A conveyor's belt is tensioned by two screws, and each needs a block, 600 a year in all, through which it pushes or draws back the steel slide that carries the tail pulley's bearing, with 700 N. The screw is 15.9 mm thick with a 1.5 mm chamfer at its shoulder, and ends in a turning tip of 9.8 mm whose retaining clip sits 13 mm from that shoulder; its axis runs 8.9 mm outside the slide's flat outer face, to which the block is permanently joined. Measured from the screw's axis, the slide offers a seat from 24 mm above to 72 mm below, other parts begin 35 mm above and 66 mm below, and the frame's edge is 19 mm further out.

The screw turns while the block only slides, so the block has a plain 10 mm hole, 0.2 mm over the tip. The shoulder bears on the ring round it: between 12.9 and 10 mm that is 52 mm², or 14 MPa under 700 N, which S235 carries easily.

At 12.7 mm thick, the block leaves 0.3 mm before the clip, so the tip turns freely and still draws the slide back with little lost motion.

Only 3.9 mm of metal lies between the hole and the slide, a poor place for a weld. The block is therefore 78 mm high, 22 mm above the screw and 56 mm below, and is welded in those two stretches. The push acts 8.9 mm off the slide's face, which makes 6.2 N m, or 3 MPa in the 78 × 12.7 mm root.

The outline is laser-cut from plate. The hole is drilled after welding, so that weld shrinkage can't shift it off the screw's line.

The model, in OpenSCAD:

```openscad
// Push block. Welded to the slide plate above and below the take-up screw, whose tip turns in it.

$fn = 96;

INCH = 25.4;
GAUGE = 3.04;  // 11 gauge
BOLT_OUT = 0.875 * INCH;  // from the frame's inner face to the screw's axis
SLIDE_T = 9.53;
SLIDE_OUT = GAUGE + 0.8;
BLOCK_T = 0.5 * INCH;
BLOCK_W = INCH;
BLOCK_H = 78;
BLOCK_RISE = 22;
TIP_HOLE = 10;

module block() {
    linear_extrude(BLOCK_T)
        difference() {
            translate([SLIDE_OUT + SLIDE_T + BLOCK_W / 2 - BOLT_OUT, BLOCK_RISE - BLOCK_H / 2])
                square([BLOCK_W, BLOCK_H], center = true);
            circle(d = TIP_HOLE);
        }
}

block();
```
